Body of an RJ45 wall jack; 2,000,000 a year. Datum: middle of the face's lower edge, y rearward, z up, mm.
- Panel: opening 14.7 x 19.3, sheet 1.5–2; thumb release under 30 N.
- Plug: cavity 11.9 x 6.8 above z 4.1; tab notch 6.3 wide to z 2.5, 4.06 to z 1; catch at y 2.4, pulled with 50 N; body to y 8.4, nose 10.7.
- Eight springs, pitch 1.02: bows from y 1.8, z 10.9–13.3; 0.5 wide tips at y 9.1, resting at z 8.67.
- Board, z 13.7–14.5: 11.8 wide from y 1.8, 15.6 wide over y 13–27.8; edge recesses 1.25 deep, y 22.2–24.1. Carrier below to z 12, tails above to 14.8: the springs' at x up to ±3.57, y 8.6 and 10.6; the wire contacts' (IDC) at x ±5.5, y 14.2 plus 3.9 steps.
- Terminal block: 15.8 wide, y 11.7–28.2; tongues to x ±8.7, z 6.8–7.85, y 12–24.8.
- Wires trimmed at z 3.6, y 14.2 plus 3.9 steps; 150 N blow, upward, with the jack in a holder that bears on its top plate beside the latch.
- Two labels, 15 x 6.3.
- V-0.

One moulding has to be socket, panel clip and frame, so I use flame-retardant PC-ABS, which is tough enough for snaps. The mould opens along the plug's way, with slides for the rest.

The latch must bend about 1.1 mm. I root it at y 16.5, behind the flange, because an arm of 8.6 mm strains far less than the 3.7 mm available in front. It is 1.1 thick and lands on two pads after about 1.5 mm. A fixed lug hooks the other edge.

The catch's shoulders are 2.4 deep and 1.5 high: 50 N on one gives 14 MPa in shear. Pointed teeth lead the springs into comb slots 0.62 wide.

The insert comes from the rear. Two pawls, hung from bars that twist, drop into the board's recesses. Ties at the rails' ends stop the block's tongues. Two ribs under the top plate back the board against the blow, between the solder tails, and anvils on the rails meet the tool's knife.

The part in FreeCAD (millimetres):

```python
"""Housing."""

import FreeCAD as App
import Part
from FreeCAD import Vector
from math import cos, radians, sin, tan

DRAFT, SHUT_OFF, PLAY = 0.6, 4, 0.1
SLOPE = tan(radians(DRAFT))
NOSE_W, NOSE_H, NOSE_R = 14.5, 16, 0.4  # keystone face; the drafted nose has this width at half its length
WIDTH, LENGTH = 18.8, 28
STOP_Y, POST_Y, FLANGE_Y = 10.1, 10.6, 11.6  # panel stops, front and rear of the flange
FLANGE_Z, STOP_Z, RIM_Z = -0.5, 1.2, 14.7
RAIL_Z, TROUGH_Z, FLANK_Z = 4.4, 6.7, 8
BAY_X, FLANK_X, FRAME_Y, TIE_L = 8, 9, 27, 2  # a tie joins the end of each rail to its flank
FIELD_W, FIELD_H, FIELD_Z, FIELD_DEPTH = 11, 2.6, 13.6, 0.15
LATCH_W, LATCH_T, LATCH_Z, LATCH_TIP, TIP_R = 11.6, 1.1, 18.2, 5, 0.15
RIDGE_Y, RIDGE_Z, ROOT_Y, ROOT_T, ROOT_FLARE = 7.9, 20.3, 16.5, 1.2, 1
LUG_W, LUG_H = 9.6, 1.7  # it hooks deeper than the latch lets the jack rise
PAD_X, PAD_Z = (2.3, 3.2), 16.75  # the latch lands on two pads before a thumb or a bench can overbend it
PORT_W, PORT_H, PORT_Z, PORT_DEPTH = 11.9, 6.8, 4.1, 8.6
KEY_W, KEY_Z, TAB_W, TAB_Z, CATCH_Y = 6.3, 2.5, 4.06, 1, 2.4
PITCH = 1.02
PIN_X = [(pin - 3.5) * PITCH for pin in range(8)]
KEY_TOP, COMB_T, COMB_SLOT = 7.2, 1, 0.62  # rear wall: window for the plug's nose, and comb
GABLE_Z = (9.8, 10.05)  # the comb's teeth are pointed, and lead the springs in
FACE_T, SLOT_W, SHELF_Z = 1.3, 12.2, 11.8  # board slot
WINDOW_W, WINDOW_Y, WINDOW_Z = 10, 1.6, 10  # spring window
SEAT_Z, ROOF_Z, SEAT_X, SEAT_Y = 14.65, 15.2, (4.3, 4.8), 12.8  # two ribs back the board between its solder tails
CORING, CORING_AT = 2, (5.2, 2)
PAWL_X, PAWL_Y, PAWL_TOP, PAWL_GAP = (5.3, 7.8), 22.3, 18, 0.5
BAR_X, BAR_T, FOOT_W, FOOT_TOP = 4, 1, 1.5, 19.7
SOLE_X, TOOTH_W, TOOTH_L, TOOTH_H = (6.2, 7.6), 0.8, 1.6, 0.65
TOOTH_RAKE = 0.35  # the tooth's face follows its swing about the bar, so that it drops past the board's edge
BOARD_Z = 13.7
RECESS_X = 6.55
SPRING_T = 0.4
SPRING_R = 0.8
BOW_Z = 12.1
BEAM_L = 4.9
BEAM_ANGLE = 26
TAIL_Y = (8.6, 10.6)
COMB_Z = BOW_Z - 2 * SPRING_R - SPRING_T + SPRING_R * cos(radians(BEAM_ANGLE)) - BEAM_L * sin(radians(BEAM_ANGLE))
SLIT_Y = 14.2
SLIT_PITCH = 3.9
SLIT_Z = 3.6
SLITS = [SLIT_Y + k * SLIT_PITCH for k in range(4)]
ANVIL_X, ANVIL_W = 8.7, 1.1  # on the housing's rails, level with each slit's floor: the blade's knife trims the wire here


def prism_x(points, x):
    """A profile of (y, z) points, extruded between two x."""
    outline = Part.makePolygon([Vector(x[0], y, z) for y, z in points + points[:1]])
    return Part.Face(outline).extrude(Vector(x[1] - x[0], 0, 0))


def prism_y(points, y):
    """A profile of (x, z) points, extruded between two y."""
    outline = Part.makePolygon([Vector(x, y[0], z) for x, z in points + points[:1]])
    return Part.Face(outline).extrude(Vector(0, y[1] - y[0], 0))


def block(x, y, z, taper=0):
    """A block between limits; a taper narrows it toward the face."""
    inset = (y[1] - y[0]) * tan(radians(taper))
    return Part.makeWedge(x[0] + inset, y[0], z[0] + inset, z[0], x[0],
                          x[1] - inset, y[1], z[1] - inset, z[1], x[1])


def rounded_block(x, y, z, radius):
    """A drafted block with rounded corners; the limits and the radius are those of its rear."""
    centres = ((x[1] - radius, z[1] - radius), (x[0] + radius, z[1] - radius),
               (x[0] + radius, z[0] + radius), (x[1] - radius, z[0] + radius))
    sections = []
    for depth, r in ((y[1], radius), (y[0], radius - (y[1] - y[0]) * SLOPE)):
        corners = []
        for k, (cx, cz) in enumerate(centres):
            angles = [radians(90 * k + step) for step in (0, 45, 90)]
            corners.append([Vector(cx + r * cos(a), depth, cz + r * sin(a)) for a in angles])
        edges = []
        for k, corner in enumerate(corners):
            edges.append(Part.makeLine(corners[k - 1][2], corner[0]))
            edges.append(Part.Arc(*corner).toShape())
        sections.append(Part.Wire(edges))
    return Part.makeLoft(sections, True, True)


def both(shape):
    """A shape on the right, and its mirror image on the left."""
    return shape.fuse(shape.mirror(Vector(0, 0, 0), Vector(1, 0, 0)))


def parallel(shape, axis):
    """Straight edges parallel to an axis."""
    return [edge for edge in shape.Edges
            if isinstance(edge.Curve, Part.Line) and abs(edge.Curve.Direction["xyz".index(axis)]) > 1 - 1e-6]


def near(edges, axis, value):
    """Those edges centred at a coordinate."""
    return [edge for edge in edges if abs(edge.CenterOfMass["xyz".index(axis)] - value) < 1e-3]


def make_latch():
    top, heel, fall = LATCH_Z + LATCH_T, ROOT_Y + ROOT_T, (ROOT_Y - LATCH_TIP) * SLOPE
    latch = prism_x(
        [(LATCH_TIP, LATCH_Z), (ROOT_Y, LATCH_Z - fall), (ROOT_Y, NOSE_H + ROOT_FLARE), (ROOT_Y - ROOT_FLARE / 2, NOSE_H),
         (heel + ROOT_FLARE, NOSE_H), (heel, NOSE_H + ROOT_FLARE), (heel, top - fall),
         (RIDGE_Y, top), (RIDGE_Y, RIDGE_Z), (RIDGE_Y - 0.4, RIDGE_Z)],
        (-LATCH_W, LATCH_W),
    )
    for corner, radius in (((heel, top), 1), ((heel, NOSE_H + ROOT_FLARE), 1.5), ((ROOT_Y, LATCH_Z), 0.5), ((LATCH_TIP, LATCH_Z), TIP_R)):
        point = Vector(0, *corner)
        edge = min(parallel(latch, "x"), key=lambda edge: (edge.CenterOfMass - point).Length)
        latch = latch.makeFillet(radius, [edge])
    foot, head = LATCH_W / 2, LATCH_W / 2 - NOSE_H * SLOPE
    sides = prism_y([(-foot, NOSE_H), (foot, NOSE_H), (head, 2 * NOSE_H), (-head, 2 * NOSE_H)], (0, LENGTH))
    return latch.common(sides)


def make_pawls():
    """Each hangs by a narrow stem from a bar at the rear, and has a sole and a tooth underneath."""
    inner, outer = ((sum(PAWL_X) + side * FOOT_W) / 2 for side in (-1, 1))
    stem = block((inner, outer), (PAWL_Y, LENGTH), (ROOF_Z, FOOT_TOP))
    stem = stem.makeFillet(0.3, near(parallel(stem, "y"), "z", FOOT_TOP))
    body_y = (PAWL_Y, FRAME_Y - PAWL_GAP)
    body = block(PAWL_X, body_y, (ROOF_Z, PAWL_TOP)).fuse(block(SOLE_X, body_y, (SEAT_Z, ROOF_Z)))
    bar = block((BAR_X, WIDTH / 2), (FRAME_Y, LENGTH), (NOSE_H - 0.5, PAWL_TOP))
    bar = bar.makeFillet(0.3, near(parallel(bar, "y"), "z", PAWL_TOP))
    for x in ((PAWL_X[0] - PAWL_GAP, inner), (outer, PAWL_X[1] + PAWL_GAP)):
        bar = bar.cut(block(x, (FRAME_Y, LENGTH), (ROOF_Z, PAWL_TOP - BAR_T)))
    bar = bar.makeFillet(0.3, near(parallel(bar, "y"), "z", PAWL_TOP - BAR_T))
    tooth = prism_x(
        [(PAWL_Y, SEAT_Z), (PAWL_Y + TOOTH_RAKE, SEAT_Z - TOOTH_H),
         (PAWL_Y + TOOTH_RAKE + TOOTH_L / 4, SEAT_Z - TOOTH_H), (PAWL_Y + TOOTH_L, SEAT_Z)],
        (SOLE_X[1] - TOOTH_W, SOLE_X[1]),
    )
    return both(stem.fuse(body).fuse(bar).fuse(tooth).removeSplitter())


def make_port():
    """Room for the plug, and the stepped notch for its tab."""
    room = block((-PORT_W / 2, PORT_W / 2), (0, PORT_DEPTH), (PORT_Z, PORT_Z + PORT_H), -DRAFT)  # widens toward the face
    return (
        room
        .fuse(block((-KEY_W / 2, KEY_W / 2), (0, CATCH_Y), (KEY_Z, PORT_Z)))
        .fuse(block((-TAB_W / 2, TAB_W / 2), (0, CATCH_Y), (TAB_Z, KEY_Z)))
    )


def make_window():
    """Room for the springs over the comb."""
    return block((-WINDOW_W / 2, WINDOW_W / 2), (WINDOW_Y, FLANGE_Y), (WINDOW_Z, BOARD_Z), SHUT_OFF)


def make_bay():
    """Room for the terminal block between the flanks."""
    mouth = BAY_X + (SEAT_Z - FLANGE_Z) * SLOPE
    return prism_y([(-mouth, FLANGE_Z), (mouth, FLANGE_Z), (BAY_X, SEAT_Z), (-BAY_X, SEAT_Z)], (FLANGE_Y, LENGTH))


grow = 2 * FLANGE_Y * SLOPE

# Flange with its panel stops, rails, ties, flanks and top plate
housing = prism_x(
    [(STOP_Y, FLANGE_Z), (FLANGE_Y, FLANGE_Z), (FLANGE_Y, RAIL_Z), (FRAME_Y, RAIL_Z), (FRAME_Y, TROUGH_Z), (FLANGE_Y, TROUGH_Z),
     (FLANGE_Y, FLANK_Z), (LENGTH, FLANK_Z), (LENGTH, NOSE_H + LENGTH * SLOPE), (STOP_Y, NOSE_H + STOP_Y * SLOPE),
     (STOP_Y, RIM_Z), (POST_Y, RIM_Z), (POST_Y, STOP_Z + 0.4), (STOP_Y, STOP_Z)],
    (-WIDTH / 2, WIDTH / 2),
)
inside = sorted(near(parallel(housing, "x"), "y", FLANGE_Y), key=lambda edge: edge.CenterOfMass.z)[1:]
housing = housing.makeFillet(0.3, inside)
sides = near(housing.Edges, "x", -WIDTH / 2) + near(housing.Edges, "x", WIDTH / 2)
housing = housing.makeFillet(0.6, [edge for edge in sides if edge.CenterOfMass.z > NOSE_H])
housing = housing.makeFillet(0.4, near(parallel(housing, "y"), "z", TROUGH_Z))
housing = housing.makeFillet(0.3, near(parallel(housing, "z"), "y", POST_Y))
housing = housing.fuse(block((-FLANK_X, FLANK_X), (FRAME_Y - TIE_L, FRAME_Y), (TROUGH_Z, FLANK_Z)))
for y in SLITS:
    housing = housing.fuse(block((-ANVIL_X, ANVIL_X), (y - ANVIL_W / 2, y + ANVIL_W / 2), (SLIT_Z, RAIL_Z)))
housing = housing.cut(make_bay())
for x, y, z in (((FLANK_X, WIDTH), (FLANGE_Y, FRAME_Y), (FLANK_Z, RIM_Z)),  # label recess
                ((SEAT_X[1], BAY_X), (SEAT_Y, LENGTH), (SEAT_Z, ROOF_Z)),  # way for the IDC tails
                ((PAWL_X[0] - PAWL_GAP, PAWL_X[1] + PAWL_GAP), (PAWL_Y - PAWL_GAP, LENGTH), (ROOF_Z, PAWL_TOP))):  # slot round the pawl
    housing = housing.cut(both(block(x, y, z)))
housing = housing.fuse(make_pawls())
stop = block((RECESS_X + PLAY, BAY_X + PLAY), (FLANGE_Y, SEAT_Y), (BOARD_Z + 2 * PLAY, SEAT_Z))  # stops for the board
housing = housing.fuse(both(stop))

# Nose, panel latch with its pads, and fixed lug
nose_x = (NOSE_W + grow / 2) / 2
nose = rounded_block((-nose_x, nose_x), (0, FLANGE_Y), (-grow / 2, NOSE_H + grow / 2), NOSE_R)
nose = nose.makeFillet(0.2, near(nose.Edges, "y", 0))
housing = housing.fuse(nose).fuse(make_latch())
pad = block(PAD_X, (RIDGE_Y, ROOT_Y), (NOSE_H - 0.5, PAD_Z), DRAFT)
housing = housing.fuse(both(pad))
lug = prism_x([(LATCH_TIP, 0), (RIDGE_Y - 0.5, -LUG_H), (RIDGE_Y, -LUG_H), (RIDGE_Y, 0)], (-LUG_W / 2, LUG_W / 2))
housing = housing.fuse(lug)

# From the face: plug cavity and marking field
housing = housing.cut(make_port())
housing = housing.cut(block((-FIELD_W / 2, FIELD_W / 2), (0, FIELD_DEPTH), (FIELD_Z - FIELD_H / 2, FIELD_Z + FIELD_H / 2)))

# From the rear
housing = housing.cut(make_window())
for width, z, y in ((KEY_W + 2 * PLAY, (TAB_Z - PLAY, KEY_TOP), (CATCH_Y, FLANGE_Y)),  # room behind the plug's catch
                    (SLOT_W, (SHELF_Z, SEAT_Z), (FACE_T, FLANGE_Y)),  # board slot
                    (PORT_W, (PORT_Z, BOARD_Z), (PORT_DEPTH + COMB_T, FLANGE_Y)),  # room behind the comb
                    (2 * SEAT_X[0], (BOARD_Z, ROOF_Z + PLAY), (TAIL_Y[0] - 1, LENGTH))):  # way for the springs' tails
    housing = housing.cut(block((-width / 2, width / 2), y, z, DRAFT))
coring_x, coring_z = ((at - CORING / 2, at + CORING / 2) for at in CORING_AT)
coring = rounded_block(coring_x, (FACE_T, FLANGE_Y), coring_z, 0.4)
housing = housing.cut(both(coring))
comb = [(PIN_X[0] - PITCH / 2, SHELF_Z)]
for x in PIN_X:
    comb += [(x - PITCH / 2, GABLE_Z[1]), (x - COMB_SLOT / 2, GABLE_Z[0]), (x - COMB_SLOT / 2, COMB_Z),
             (x + COMB_SLOT / 2, COMB_Z), (x + COMB_SLOT / 2, GABLE_Z[0])]
comb += [(PIN_X[-1] + PITCH / 2, GABLE_Z[1]), (PIN_X[-1] + PITCH / 2, SHELF_Z)]
housing = housing.cut(prism_y(comb, (PORT_DEPTH, PORT_DEPTH + COMB_T)))

result = housing.removeSplitter()
Part.show(result)
```
